Dust and spray must not enter a robot's hollow forearm where its cables go in from behind. This part closes that opening round the lines. It lies in a round recess 130.6 mm across, and a plastic guide disc screwed down over it leaves a gap of 2.4 mm. From the centre of the recess, a 10 mm air hose passes through the middle. Four cables pass at 25 mm radius: 9 mm at 60°, 6 mm at 120°, 7 mm at 240° and 5 mm at 300°. The lines twist and slide a little as the forearm turns. Oil mist is present, at up to 45 °C. The cables get their connectors after they are pulled in. 150 are needed each year.

Oil mist points to nitrile rubber, and a flat disc can be laser-cut from sheet with no mould. The sheet is 3 mm thick. The guide squeezes it to 2.4 mm, by 20%, which seals the face without separate screws. The outside is 130 mm, so it drops into the recess with 0.3 mm a side.

Each hole is 0.4 mm smaller than its line: 9.6 mm for the hose, then 8.6, 5.6, 6.6 and 4.6 mm for the cables. The rubber grips lightly all round, yet gives when a line twists or slides.

The holes are closed, with no slits to the rim, because a slit would open when a cable pulls sideways. The cables must then be drawn through before their connectors go on, which the order of work allows.

The model, in build123d:

```python
"""Cable seal. A rubber diaphragm under the guide shuts the forearm's bore; the leads are drawn through it before their sockets go on."""

import math
from build123d import *

def polar(r, angle):
    return r * math.cos(math.radians(angle)), r * math.sin(math.radians(angle))


GUIDE_RIM = 130
GUIDE_CIRCLE = 50
GUIDE_AT = {(5, 0): 60, (5, 1): 120, (6, 0): 240, (6, 1): 300}
LEAD_D, HOSE_D = {1: (13, 6), 2: (13, 6), 3: (13, 6), 4: (9, 6), 5: (9, 6), 6: (7, 5)}, 10  # power with brake, resolver with thermistor
CABLE_SEAL_T = 3
CABLE_SEAL_GRIP = 0.4

with BuildPart() as seal:
    with BuildSketch():
        Circle(GUIDE_RIM / 2)
        Circle((HOSE_D - CABLE_SEAL_GRIP) / 2, mode=Mode.SUBTRACT)
        for (axis, k), turn in GUIDE_AT.items():
            with Locations(polar(GUIDE_CIRCLE / 2, turn)):
                Circle((LEAD_D[axis][k] - CABLE_SEAL_GRIP) / 2, mode=Mode.SUBTRACT)
    extrude(amount=CABLE_SEAL_T)

result = seal.part
```
